Fitters take this cover off to reach the encoder at the back of a servo motor, and it must keep out hosed water (IP56) once it is back on. The housing in front of it has a flat end face with a 78 H7 bore 2.1 mm deep, and four M4 threads 7.5 mm deep at (±38, ±22.5) from the motor's axis. Its outline is four lobes about 53 mm wide within a square of 84.2 mm, and the hollows between them must stay open for keys to M6 screws on a 100 mm circle. The cover carries no load but its screws and the water jet. The encoder ends 11 mm ahead of the joint. Yearly need: 10,000.

The cover repeats the housing's lobed outline, drawn in a little, so the keys still pass. Die casting in A380 gives that outline, the dished inside and the stepped corners without milling; only the spigot, joint face, groove and holes are cut.

A 78 g7 spigot, 1.8 mm high, centres it. Round the spigot runs a groove 1.5 mm wide and 0.9 mm deep. A 1.2 mm O-ring in it is squeezed by a quarter, and the metal faces still meet.

The cover stands 6 mm behind the joint, and its plate is 2.5 mm thick. At the four screws it steps down to ears of 2 mm, so M4 × 8 button screws reach 6 mm into the threads and their 2.2 mm heads stay below the back face. The sides have 2° of draft and the rear edge is rounded to 1.5 mm.

The model, in FreeCAD:

```python
"""Rear cover."""

import math
import FreeCAD as App
import Part
from FreeCAD import Vector

WIDTH = 85
HALF = WIDTH / 2
LOBE_HALF, LOBE_R = 26.7, 4
HOLLOW_AT, HOLLOW_R = 29.3, 6
TIE_X, TIE_Y = 38, 22.5
TIE_SPOTS = [(sx * TIE_X, sy * TIE_Y) for sx, sy in ((1, 1), (-1, 1), (-1, -1), (1, -1))]
M4_CLEAR = 4.5
COVER_L = 6
STOCK = 0.5  # on machined faces
COVER_DRAFT = 2
LEAD_IN = 0.3
REGISTER_D = 78
REGISTER_PLAY = 0.03
SPIGOT_H, ROOM_R = 1.8, 37.5
GROOVE_D, GROOVE_W, GROOVE_DEEP = 80.1, 1.5, 0.9
COVER_INSET, COVER_EDGE = 0.6, 1.5
COVER_WALL, EAR_T, EAR_R = 2.5, 2, 4.5


def lean(height, angle):
    """How far a drafted wall moves over that height."""
    return height * math.tan(math.radians(angle))


def rounded(corners):
    """An outline through (x, y) or (x, y, radius)."""
    points = [Vector(c[0], c[1], 0) for c in corners]
    count = len(points)
    bends = []
    for i, corner in enumerate(corners):
        p = points[i]
        if len(corner) == 3:
            radius = corner[2]
            back = (points[i - 1] - p).normalize()
            ahead = (points[(i + 1) % count] - p).normalize()
            half = back.getAngle(ahead) / 2
            reach = radius / math.tan(half)
            middle = p + (back + ahead).normalize() * (radius / math.sin(half) - radius)
            bends.append((p + back * reach, middle, p + ahead * reach))
        else:
            bends.append((p, None, p))
    edges = []
    for i, (start, middle, end) in enumerate(bends):
        if middle is not None:
            edges.append(Part.Arc(start, middle, end).toShape())
        edges.append(Part.LineSegment(end, bends[(i + 1) % count][0]).toShape())
    return Part.Wire(edges)


def revolved(corners):
    """Half a section through (r, z) or (r, z, radius), revolved about z."""
    section = Part.Face(rounded(corners))
    section.rotate(Vector(0, 0, 0), Vector(1, 0, 0), 90)
    return section.revolve(Vector(0, 0, 0), Vector(0, 0, 1), 360)


def lobe_corners(inset, corner):
    """The corners of the body's outline, drawn in by inset."""
    slope = math.atan2(HOLLOW_AT - LOBE_HALF, HALF - HOLLOW_AT)
    side = LOBE_HALF - inset * (1 - math.sin(slope)) / math.cos(slope)
    hollow = HOLLOW_AT - inset / (math.cos(slope) + math.sin(slope))
    quarter = [(HALF - inset, side, corner - inset), (hollow, hollow, HOLLOW_R + inset), (side, HALF - inset, corner - inset)]
    return [(x * c - y * s, x * s + y * c, r) for c, s in ((1, 0), (0, 1), (-1, 0), (0, -1)) for x, y, r in quarter]


def lobed(start, end, draft, inset=0.0):
    """The two end sections of a drafted length of the body."""
    return [rounded(lobe_corners(inset + lean(z - start, draft), LOBE_R)).translated(Vector(0, 0, z)) for z in (start, end)]


def spigot_stock(z, way):
    """The ring on a casting from which a spigot is turned."""
    wall, face, tip = REGISTER_D / 2 + STOCK, z + way * STOCK, z + way * (SPIGOT_H + STOCK)
    return revolved([(0, face), (wall + 0.1, face), (wall, tip), (0, tip)])


def spigot_cut(z, way):
    """What the lathe takes off a joint face at z, whose spigot points to way."""
    r, top, inside = (REGISTER_D - REGISTER_PLAY) / 2, z + way * SPIGOT_H, ROOM_R - 1
    return revolved([(WIDTH, z), (r, z), (r, top - way * LEAD_IN), (r - LEAD_IN, top), (inside, top), (inside, top + way * 2), (WIDTH, top + way * 2)])


def groove_cut(z, way):
    """The O-ring groove round a spigot."""
    inner, outer, floor = (GROOVE_D - GROOVE_W) / 2, (GROOVE_D + GROOVE_W) / 2, z - way * GROOVE_DEEP
    return revolved([(inner, z), (outer, z), (outer, floor), (inner, floor)])


def ear_cut(x, y):
    """The room for a screw head above an ear, widening upwards."""
    sections = []
    for height in (0, COVER_L):
        grow = lean(height, 3)
        half, radius = 2 * EAR_R + grow, EAR_R + grow
        outline = rounded([(half, half, radius), (-half, half, radius), (-half, -half, radius), (half, -half, radius)])
        sections.append(outline.translated(Vector(x, y, EAR_T + height)))
    return Part.makeLoft(sections, True, True)


def cover_casting():
    tip = -SPIGOT_H - STOCK
    casting = Part.makeLoft(lobed(-STOCK, COVER_L, COVER_DRAFT, COVER_INSET), True, True)
    casting = casting.makeFillet(COVER_EDGE, [e for e in casting.Edges if e.CenterOfMass.z > COVER_L - 0.01])
    casting = casting.fuse(spigot_stock(0, -1)).removeSplitter()
    casting = casting.cut(revolved([(0, tip), (ROOM_R, tip), (ROOM_R - 0.5, COVER_L - COVER_WALL, 1.5), (0, COVER_L - COVER_WALL)]))
    # the lobes' corners are stepped down for the screw heads
    for x, y in TIE_SPOTS:
        casting = casting.cut(ear_cut(x + math.copysign(EAR_R, x), y + math.copysign(EAR_R, y)))
    return casting


cover = cover_casting()
cover = cover.cut(spigot_cut(0, -1))
cover = cover.cut(groove_cut(0, -1))
for x, y in TIE_SPOTS:
    cover = cover.cut(Part.makeCylinder(M4_CLEAR / 2, EAR_T, Vector(x, y, 0)))

result = cover
Part.show(result)
```
